We need 4,000 a year of the piece that holds the suction filter beneath a gear pump. The pump hangs in a tank of mineral oil.

1. The filter is a rimmed mesh disc, 27.8 mm in diameter and 1 mm thick. Twice a year it is taken out from below and washed, with the pump's screws left tight.
2. The upper face lies against a round iron plate of 50 mm, which has a 27 mm inlet recess on the same axis.
3. Four M4 x 30 socket screws at (±14.5, ±13) mm from the axis come up through this part and 18.04 mm of pump plates into threads 10 mm deep. Their heads are 7 mm wide and 4 mm high, on lock washers of 7 x 1.2 mm.
4. These screws hold the pump shut against 25 bar on at most 400 mm2, or 1,000 N in all.
5. The tank floor is 13.5 mm below the upper face, and oil must flow in freely between.

The filter has to come out while the screws stay in, so its seat lies inside the ring of screws and opens downward. A 28 mm counterbore, 4.8 mm deep, leaves a 1.5 mm shoulder round the 25 mm throat. Suction presses the filter up against that shoulder, so a standard 28 mm circlip only has to stop it dropping. Its groove is 29.4 mm across and 1.3 mm wide, with 2.5 mm of metal below.

The ring is 8 mm high and stands 5.5 mm off the tank floor. Pockets of 7.5 x 5.2 mm take screw heads and washers flush and still leave 1 mm of wall to the groove. Under each washer 2.8 mm remains, which with the washer gives 30 - 18.04 - 2.8 - 1.2 = 8.0 mm of screw in the 10 mm thread.

Tightened to 3 N m, as is usual for M4 of class 8.8, each screw pulls with about 3 / (0.2 x 0.004) = 3,750 N. Oil pressure adds at most 250 N a screw, which makes 4,000 / 22.6 mm2 = 177 MPa under the washer. Aluminium 6061-T6 yields at about 275 MPa and carries that, but the screws should not be tightened further; the ring is turned from bar and anodised.

The part in FreeCAD (millimetres):

```python
"""Screen retainer."""

import FreeCAD as App
import Part
from FreeCAD import Vector

M4_CLEAR = 4.5
WASHER_T = 1.2  # M4 spring lock washer
PUMP_D = 50
RETAINER_H = 8
PUMP_SCREWS = [(x, y) for x in (-14.5, 14.5) for y in (-13, 13)]
SCREEN_T = 1
SCREEN_SEAT = 28
THROAT_D = 25
CIRCLIP_Z = 2.5
CIRCLIP_GROOVE = 29.4
CIRCLIP_GROOVE_W = 1.3


def tube(outside, inside, length):
    return Part.makeCylinder(outside / 2, length).cut(Part.makeCylinder(inside / 2, length))


HEAD_BORE, HEAD_DEPTH = 7.5, 4 + WASHER_T
SCREEN_SHOULDER = CIRCLIP_Z + CIRCLIP_GROOVE_W + SCREEN_T

ring = tube(PUMP_D, THROAT_D, RETAINER_H)
ring = ring.cut(Part.makeCylinder(SCREEN_SEAT / 2, SCREEN_SHOULDER))
ring = ring.cut(Part.makeCylinder(CIRCLIP_GROOVE / 2, CIRCLIP_GROOVE_W, Vector(0, 0, CIRCLIP_Z)))
for x, y in PUMP_SCREWS:
    ring = ring.cut(Part.makeCylinder(M4_CLEAR / 2, RETAINER_H, Vector(x, y, 0)))
    ring = ring.cut(Part.makeCylinder(HEAD_BORE / 2, HEAD_DEPTH, Vector(x, y, 0)))

result = ring.removeSplitter()
Part.show(result)
```
